The left leg of a hanging, walking mannequin needs a bone between hip and knee. It hides inside a thigh shell. Heights are below the hip axis.

- **Hip:** a steel lever lies inboard, its face 24.5 mm from the bone's centre line. Two M8 bolts at 44 and 78 mm, with 14 mm spacers, join the two.
- **Knee:** a block with a 20.5 x 20 mm spigot (fore-and-aft by across) reaches up 45 mm from 438 mm. It is tapped M6 across the leg at 405 and 427 mm.
- **Shell supports:** two ribs in front, each tapped M5, at 96 and 317 mm.
- **Cover outside the hip:** two M3 screws at 33 and 61 mm, 6 mm ahead of the centre line.

A dresser may push the foot sideways with 100 N, 943 mm below the hip. The bone must not take a set. 200 a year, indoors.

A square tube suits this: it takes bending both ways, gives flat faces to bolt to, and swallows the knee spigot. I saw 25 x 25 x 2 mm S235 tube to 410 mm, drill it in a jig and powder coat it.

The worst section is at the lower M8 bolt. The moment there is 100 N x 865 mm = 86.5 N m, and the holes lie in the most stressed walls. With them taken out, about 645 mm³ of section modulus is left: 135 MPa, against 235.

At both M8 bolts the inner wall is opened to 14.2 mm. The spacers pass through it and seat on the outer wall, so tightening can't crush the tube.

The rear wall has 9 mm holes opposite the M5 holes. The rib bolts go in through them, and their heads seat inside on the front wall. The M6 screws draw the knee spigot against the inner wall, which leaves 1 mm for the tube's weld bead on the outer one. That bead also runs under both M8 spacers, which would stand on it, up to 1 mm off the wall. So before coating, the flat 14.2 mm cutter that opens the inner holes goes on to the outer wall and skims the bead flush at both bolts. The cover's M3 threads are cut straight into the outer wall.

The part in build123d (millimetres):

```python
"""Left thigh bar."""

import functools
from build123d import *

CLEAR = {3: 3.4, 4: 4.5, 5: 5.5, 6: 6.6, 8: 9, 10: 11}
THIGH_L = 463
BAR = 25
BAR_WALL = 2
BAR_TOP = -28
BAR_END = -438
BAR_BOLTS = (-44, -78)
BAR_SPACER_HOLE = 14.2
BAR_R = 4
SHELL_SCREWS = (-96, -317)
STAY_HEAD_HOLE = 9
KNEE_SCREWS = (36, 58)
HIP_CAP = (-6, 3)
HIP_CAP_SCREWS = (-33, -61)
ALONG_X = (0, 90, 0)
ALONG_Y = (90, 0, 0)


def tube(wide, deep, wall, r, length):
    with BuildPart() as part:
        with BuildSketch():
            RectangleRounded(wide, deep, r)
            if r > wall:
                RectangleRounded(wide - 2 * wall, deep - 2 * wall, r - wall, mode=Mode.SUBTRACT)
            else:
                Rectangle(wide - 2 * wall, deep - 2 * wall, mode=Mode.SUBTRACT)
        extrude(amount=length)
    return part.part


@functools.cache
def make_right_thigh_bar():
    """The hip axis is its origin."""
    with BuildPart() as bar:
        with Locations((0, 0, BAR_END)):
            add(tube(BAR, BAR, BAR_WALL, BAR_R, BAR_TOP - BAR_END))
        for heights, way, d in ((BAR_BOLTS, ALONG_Y, 8), ([z - THIGH_L for z in KNEE_SCREWS], ALONG_Y, 6), (SHELL_SCREWS, ALONG_X, 5)):
            with Locations(*[Location((0, 0, z), way) for z in heights]):
                Hole(CLEAR[d] / 2)
        with Locations(*[Location((0, -BAR / 2, z), ALONG_Y) for z in BAR_BOLTS]):  # the spacers go in here, after the cutter that skims the weld bead flush under them
            Hole(BAR_SPACER_HOLE / 2, 2 * BAR_WALL)
        with Locations(*[Location((BAR / 2, 0, z), ALONG_X) for z in SHELL_SCREWS]):  # and the heads of the stay bolts here
            Hole(STAY_HEAD_HOLE / 2, 2 * BAR_WALL)
        with Locations(*[Location((HIP_CAP[0], BAR / 2, z), ALONG_Y) for z in HIP_CAP_SCREWS]):
            Hole(3 / 2, 2 * BAR_WALL)
    return bar.part


result = mirror(make_right_thigh_bar(), about=Plane.XZ)
```
